Design the carriage body of a linear module. Heights are from the bed, widths from the middle.

It runs in a steel channel 36 wide, floor at 6.5, walls up to 19, on 3 mm balls at ±17.75, height 13. The balls return at ±12.25, same height. Caps on both ends turn them round. Each cap has M2 screws at (±15, 23) and (±8, 10.5), and 1.8 mm pegs, 1.8 long, at (±15.2, 17.6). The caps reach height 26.7.

A ball nut, 14 across and 24 long under its flange, enters from one end at height 18.5, with M2.5 screws at ±9.5. The 8 mm screw runs right through, and grease must follow it.

On top go a load plate, with four M4 on a 30 mm square, and a sensor flag. The load is 200 N with 20 N m. Stroke and caps leave 50 mm of length. 900 a year.

Hard raceways and tapped holes in one piece suggest a case-hardening steel: 16MnCr5, milled from bar, carburised along the raceways and ground.

At 49 mm long it carries 15 loaded balls a side at 3.18 mm pitch. The flanks are 35 mm apart, 0.5 mm off each wall, and the underside clears the floor by 0.8 mm. Above the walls it widens to a 38 mm head, whose top at 27 stands 0.3 mm over the caps, so the load rests on steel only.

The raceways are Gothic arches of 1.6 mm radius. The return bores are 3.3 mm, with 1.45 mm of steel between each and the raceway's relief. Coned mouths lead the balls in.

The nut's H7 seat is 25 mm deep; beyond it an 11 mm bore lets grease along the screw. A shallow valley runs along the top, and only 1.0 mm of steel lies between it and the nut. Recesses 1.5 mm deep hold the flag's two M2.5 threads below the load plate.

CAD program (FreeCAD, mm):

```python
"""Block."""

import math
import FreeCAD as App
import Part
from FreeCAD import Vector

AXIS_Z = 18.5
LEAD_IN = 0.3
SIDES = (-1, 1)
PITCH = {2: 0.4, 2.5: 0.45, 3: 0.5, 4: 0.7}
BALL_D, BALL_Y, BALL_Z = 3, 17.75, 13
ARCH_R, CONTACT_ANGLE = 1.6, 45  # Gothic arches
PRELOAD = 0.002  # the balls' gauge is picked so much over what each rail and block measure: about 0.3 kN
TURN_R, PASSAGE_D, MOUTH_D = 2.75, 3.3, 3.9  # half turn, return bore and the balls' lead-ins
RETURN_Y = BALL_Y - 2 * TURN_R
RELIEF_W, RELIEF_DEPTH = 1, 2.4  # the depth is from the balls' centres
BLOCK_L, BLOCK_W, BLOCK_TOP = 49, 38, 27
FLANK_W, HEAD_Z, BLOCK_BOTTOM, BLOCK_BEVEL = 35, 21, 7.3, 1
VALLEY_W, VALLEY_DEPTH = 13, 0.5
RECESS_L, RECESS_DEPTH, RECESS_R = 10, 1.5, 1.5
MOUNT_PITCH, MOUNT_TAP = 30, 5.5  # four M4 for the load
FLAG_TAP = 4  # two M2.5 for a sensor flag
GREASE_WAY_D = 11
CAP_SCREWS = [(s * 15, 23) for s in SIDES]  # through each cap, and the rubber seal and steel plate on its outer face
CAP_TAP = 4.2
SUNK_SCREWS = [(s * 8, 10.5) for s in SIDES]  # under the seal: they keep the circuits shut while it is off
PEG_D = 2
PEG_Y = 15.2
PEG_Z = 17.6
PEG_HOLE_DEPTH = 2.5
NUT_BALL_D, NUT_BALL_CIRCLE = 1.2, 8.2  # 1.7 turns on each start bear about 5 kN at rest
NUT_RETURN_D, NUT_SKIN = 1.3, 0.5  # a lengthwise return bore for each start, and the steel on either side of it
NUT_D = round(NUT_BALL_CIRCLE + NUT_BALL_D + 2 * (NUT_RETURN_D + 2 * NUT_SKIN), 1)  # 14, in an H7 seat
NUT_L = 24
NUT_SCREW_Y = 9.5
NUT_SEAT_DEPTH = NUT_L + 1
NUT_TAP = 4.5
PEGS = [(s * PEG_Y, PEG_Z) for s in SIDES]
ROWS = [(s * BALL_Y, BALL_Z) for s in SIDES]
RETURNS = [(s * RETURN_Y, BALL_Z) for s in SIDES]
NUT_SCREWS = [(s * NUT_SCREW_Y, AXIS_Z) for s in SIDES]
MOUNTS = [(a * MOUNT_PITCH / 2, b * MOUNT_PITCH / 2) for a in SIDES for b in SIDES]
FLAG_HOLES = [(0, s * MOUNT_PITCH / 2) for s in SIDES]


def both_sides(half):
    """A closed outline from its right half."""
    return half + [(-y, z) for y, z in reversed(half)]


def on_face(x, way, spots):
    """Places (y, z) on a face across the module at x, which looks along way."""
    turn = App.Rotation(Vector(0, 1, 0), way * 90)
    return [App.Placement(Vector(x, y, z), turn) for y, z in spots]


def on_top(z, spots):
    return [App.Placement(Vector(x, y, z), App.Rotation()) for x, y in spots]


def placed(shape, places):
    """A copy of the shape at each place."""
    return [shape.transformed(place.toMatrix()) for place in places]


def lengthwise(outline):
    """A bar as long as the block from a closed wire at x = 0."""
    face = Part.Face(outline)
    face.translate(Vector(-BLOCK_L / 2, 0, 0))
    return face.extrude(Vector(BLOCK_L, 0, 0))


def bore(d, y, z):
    """A round bar as long as the block."""
    return Part.makeCylinder(d / 2, BLOCK_L, Vector(-BLOCK_L / 2, y, z), Vector(1, 0, 0))


def drill_depth(size, depth):
    """How deep the tap drill's full diameter goes under a thread of that depth."""
    return depth + 2.5 * PITCH[size]


def drilled(*steps):
    """A blind hole under z = 0 from steps of (diameter, depth), ending in the drill's point."""
    outline, top = [(0, 0)], 0
    for d, depth in steps:
        outline += [(d / 2, -top), (d / 2, -depth)]
        top = depth
    outline += [(0, -top - steps[-1][0] / 2 * math.tan(math.radians(20))), (0, 0)]
    profile = Part.Face(Part.makePolygon([Vector(x, 0, z) for x, z in outline]))
    return profile.revolve(Vector(0, 0, 0), Vector(0, 0, 1), 360)


def tapped(size, depth):
    return drilled((size, depth), (size - PITCH[size], drill_depth(size, depth)))


def mouth():
    """The lead-in under z = 0 where a ball enters a raceway or a return bore."""
    return Part.makeCone(MOUTH_D / 2 - 1, MOUTH_D / 2, 1, Vector(0, 0, -1))


def raceways():
    """Both raceways: a Gothic arch in the rail and one in the block, each with a relief at its root."""
    beyond, angle = ARCH_R - (BALL_D - PRELOAD) / 2, math.radians(CONTACT_ANGLE)  # each flank's centre lies beyond the ball's
    dy, dz = beyond * math.cos(angle), beyond * math.sin(angle)
    wide = math.sqrt(ARCH_R**2 - dz**2) - dy
    high = math.sqrt(ARCH_R**2 - dy**2) - dz
    my, mz = (ARCH_R - beyond) * math.cos(angle), (ARCH_R - beyond) * math.sin(angle)
    corners = [Vector(0, wide, 0), Vector(0, 0, high), Vector(0, -wide, 0), Vector(0, 0, -high)]
    contacts = [Vector(0, my, mz), Vector(0, -my, mz), Vector(0, -my, -mz), Vector(0, my, -mz)]
    grooves = []
    for y, z in ROWS:
        ball = Vector(0, y, z)
        arcs = [
            Part.Arc(ball + corners[k], ball + contacts[k], ball + corners[(k + 1) % 4]).toShape()
            for k in range(4)
        ]
        arch = lengthwise(Part.Wire(arcs))
        relief = Part.makeBox(
            BLOCK_L, 2 * RELIEF_DEPTH, RELIEF_W,
            Vector(-BLOCK_L / 2, y - RELIEF_DEPTH, z - RELIEF_W / 2),
        )
        grooves.append(arch.fuse(relief))
    return grooves


def carriage_outline(top, flank=FLANK_W / 2, bottom=BLOCK_BOTTOM):
    """The section that block, caps and seals share: a head over the rail's walls, flanks between them."""
    head = BLOCK_W / 2
    return both_sides([(flank - BLOCK_BEVEL, bottom), (flank, bottom + BLOCK_BEVEL), (flank, HEAD_Z - (head - flank)), (head, HEAD_Z), (head, top)])


end = BLOCK_L / 2
points = [Vector(0, y, z) for y, z in carriage_outline(BLOCK_TOP)]
block = lengthwise(Part.makePolygon(points + points[:1]))
for groove in raceways():
    block = block.cut(groove)
block = block.cut(Part.makeBox(BLOCK_L, VALLEY_W, 2 * VALLEY_DEPTH, Vector(-end, -VALLEY_W / 2, BLOCK_TOP - VALLEY_DEPTH)))
for y, z in RETURNS:
    block = block.cut(bore(PASSAGE_D, y, z))
block = block.cut(bore(GREASE_WAY_D, 0, AXIS_Z))

for s in SIDES:  # a recess in each land
    recess = Part.makeBox(
        RECESS_L, BLOCK_W, RECESS_DEPTH,
        Vector(-RECESS_L / 2, s * (VALLEY_W + BLOCK_W) / 2 - BLOCK_W / 2, BLOCK_TOP - RECESS_DEPTH),
    )
    upright = [e for e in recess.Edges if e.BoundBox.ZLength > RECESS_DEPTH / 2]
    block = block.cut(recess.makeFillet(RECESS_R, upright))

# seat of the nut, H7
seat, inward = Vector(end, 0, AXIS_Z), Vector(-1, 0, 0)
block = block.cut(Part.makeCylinder(NUT_D / 2, NUT_SEAT_DEPTH, seat, inward))
block = block.cut(Part.makeCone(NUT_D / 2 + LEAD_IN, NUT_D / 2, LEAD_IN, seat, inward))

holes = placed(tapped(2.5, NUT_TAP), on_face(end, 1, NUT_SCREWS))
for way in SIDES:
    holes += placed(tapped(2, CAP_TAP), on_face(way * end, way, CAP_SCREWS + SUNK_SCREWS))
    holes += placed(drilled((PEG_D, PEG_HOLE_DEPTH)), on_face(way * end, way, PEGS))
    holes += placed(mouth(), on_face(way * end, way, ROWS + RETURNS))
holes += placed(tapped(4, MOUNT_TAP), on_top(BLOCK_TOP, MOUNTS))
holes += placed(tapped(2.5, FLAG_TAP), on_top(BLOCK_TOP - RECESS_DEPTH, FLAG_HOLES))
for hole in holes:
    block = block.cut(hole)

result = block.removeSplitter()
Part.show(result)
```
